A soft polyurethane wiper at the end of a slider needs a stiff core. It is moulded round this part.

- Datum: y from the slider's centre, z from the bench.
- Wiper: 2 mm thick, 41.6 wide, z 8 to 32, corners 3. It has a 12.4 hole for a turning screw at 0/23 and a notch 7 wide, open to the top, round a grease nipple at 11.5/28.
- Two M2.5 screws at ±16.4/23.5 clamp the wiper to a plastic cap and must not work loose.
- Bumpers with 3 mm stems and 3.7 mm barbs snap in at ±12/17.5. Behind each the cap has a hole for the barb, 4.2 wide and 3 deep.
- The cap has pockets behind ±16/10.9, ±6/10.9, ±10.6/22.4 and -13.7/28.3. Elsewhere the wiper must lie flat on it.
- The polyurethane must not peel off in grease.
- 2,400 a year.

This is a flat outline with holes, so it is laser cut and tumbled. Stainless sheet stands grease and damp without a coating that moulding could lift.

At 0.46 thick it takes under a quarter of the wiper's 2 mm. Its edge stays 0.7 inside the wiper all round, so soft material covers it and no steel comes near the screw or the rail.

Peeling is met by shape, not by glue. Seven holes of 1.5 mm lie where the cap has pockets. The polyurethane flows through them and forms heads behind the plate, like rivets.

The two 2.9 holes let the M2.5 screws bear directly on steel. If they pressed on polyurethane, it would creep and they would loosen. The plastic cap under the plate creeps a little too, so the screws also go in with thread locker. The 3 mm holes for the bumper stems give the 3.7 barbs a hard edge to catch behind.

CAD program (CadQuery, mm):

```python
"""Seal plate, the wiper's core. Drawn flat: x is the brief's y, y is its z, and z points out from the cap, whose face is z = 0."""

import cadquery as cq

CLEARANCE = {2.5: 2.9, 3: 3.4, 4: 4.5, 5: 5.5}
axis_z = 23
cap_top = 32
cap_corner = 3
low_core_z, high_core, side_core = 10.9, (-13.7, 28.3), (10.6, 22.4)
side_cores = [(s * side_core[0], side_core[1]) for s in (-1, 1)]
cap_screw_y = 16.4
cap_screw_z = 23.5
port_y, port_z = 11.5, 28
seal_width = 41.6
seal_bottom = 8
seal_bore, seal_notch_d = 12.4, 7  # it scrapes the screw across a gap
seal_plate_sheet, seal_plate_inset = 0.46, 0.7  # the steel that the seal is moulded on
seal_key_d = 1.5
seal_keys = [*[(y, low_core_z) for y in (-16, -6, 6, 16)], high_core, *side_cores]  # the heads stand in the cap's cored pockets
bumper_y = 12
bumper_z = 17.5
stem_d = 3


def seal_outline(inset):
    """The outline of the seal, or that far inside it: round the screw, and notched for the nipple."""
    return (
        cq.Sketch()
        .push([(0, (seal_bottom + cap_top) / 2)])
        .rect(seal_width - 2 * inset, cap_top - seal_bottom - 2 * inset)
        .reset()
        .vertices()
        .fillet(cap_corner - inset)
        .reset()
        .push([(0, axis_z)])
        .circle(seal_bore / 2 + inset, mode="s")
        .reset()
        .push([(port_y, port_z + seal_notch_d / 2)])
        .slot(seal_notch_d, seal_notch_d + 2 * inset, angle=90, mode="s")
        .reset()
        .push([(bumper_y, bumper_z), (-bumper_y, bumper_z)])
        .circle(stem_d / 2, mode="s")
        .reset()
    )


def make_seal_plate():
    return (
        cq.Workplane("XY")
        .placeSketch(seal_outline(seal_plate_inset))
        .extrude(seal_plate_sheet)
        .faces(">Z")
        .workplane(origin=(0, 0, 0))
        .pushPoints([(cap_screw_y, cap_screw_z), (-cap_screw_y, cap_screw_z)])
        .hole(CLEARANCE[2.5])
        .pushPoints(seal_keys)
        .hole(seal_key_d)
    )


result = make_seal_plate()
```
